This cover closes the back of a robot's legs and carries the controls that staff use every day.

- It lies on a flat pad, 220 wide and 180 high with 25 mm corners, leaning back 5°. The opening in the pad is 180 × 140 mm. Everything is centred on the pad.
- M4 rivet nuts in the pad, at 99 mm to each side and 54 mm above and below the centre. Their heads stand 1 mm proud.
- It carries a snap-in main switch (23 mm hole), a charging socket (M16 thread) and a brake release (M16 thread, body 40 mm across behind, knob 32 mm across in front).
- Warm electronics lie behind it and need air.
- A charging plug is pushed in every evening. Depot staff take the cover off with a hand tool.
- It matches the painted body.
- 300 a year.

A flat panel is enough, because the pad is flat. I laser cut it from 2 mm 5052 aluminium and paint it with the body.

It measures 214 × 174 mm, which leaves 3 mm of pad showing all round and covers the opening by 17 mm on each side. Four 4.5 mm holes meet the rivet nuts. The panel rests on their heads, so a 1 mm gap round the edge also lets air through.

Switch and socket sit 45 mm to either side and 25 mm above the centre. The brake release is in the middle, 10 mm below it. That leaves about 27 mm between its 40 mm body and the charging socket, and room for fingers round the knob. Both M16 fittings have 16.2 mm holes.

Three slots of 60 × 4 mm, 10 mm apart, lie below the knob and inside the opening. They let cool air in low in the opening.

The model, in build123d:

```python
"""Lower hatch."""

from build123d import *

LOW_PAD = ((0, 116, 397), 5, 220, 180, (35, 25, 25), 34)
PAD_CORNER = 25
PAD_SCREW_IN = 11
CLEAR = {3: 3.4, 4: 4.5, 5: 5.5, 6: 6.6}
TRAY_T = 2
HATCH_IN, VENT, VENT_PITCH = 3, (60, 4), 10
SWITCH_AT = (-45, 25)
SWITCH_HOLE = 23
CHARGE_AT = (45, 25)
CHARGE_HOLE = 16.2
RELEASE_AT = (0, -10)


def corners(width, height):
    return [(i * width / 2, j * height / 2) for i in (1, -1) for j in (1, -1)]


def pad_screws(pad):
    return corners(pad[2] - 2 * PAD_SCREW_IN, pad[3] - 2 * PAD_CORNER - 2 * PAD_SCREW_IN)


pad = LOW_PAD
holes = [(SWITCH_AT, SWITCH_HOLE), (CHARGE_AT, CHARGE_HOLE), (RELEASE_AT, CHARGE_HOLE)]

with BuildPart() as panel:
    with BuildSketch():
        RectangleRounded(pad[2] - 2 * HATCH_IN, pad[3] - 2 * HATCH_IN, PAD_CORNER - HATCH_IN)
        with Locations(pad_screws(pad)):
            Circle(CLEAR[4] / 2, mode=Mode.SUBTRACT)
        for at, d in holes:
            with Locations(at):
                Circle(d / 2, mode=Mode.SUBTRACT)
        with Locations((0, -pad[3] / 4)), GridLocations(0, VENT_PITCH, 1, 3):
            SlotOverall(*VENT, mode=Mode.SUBTRACT)
    extrude(amount=TRAY_T)

result = panel.part
```
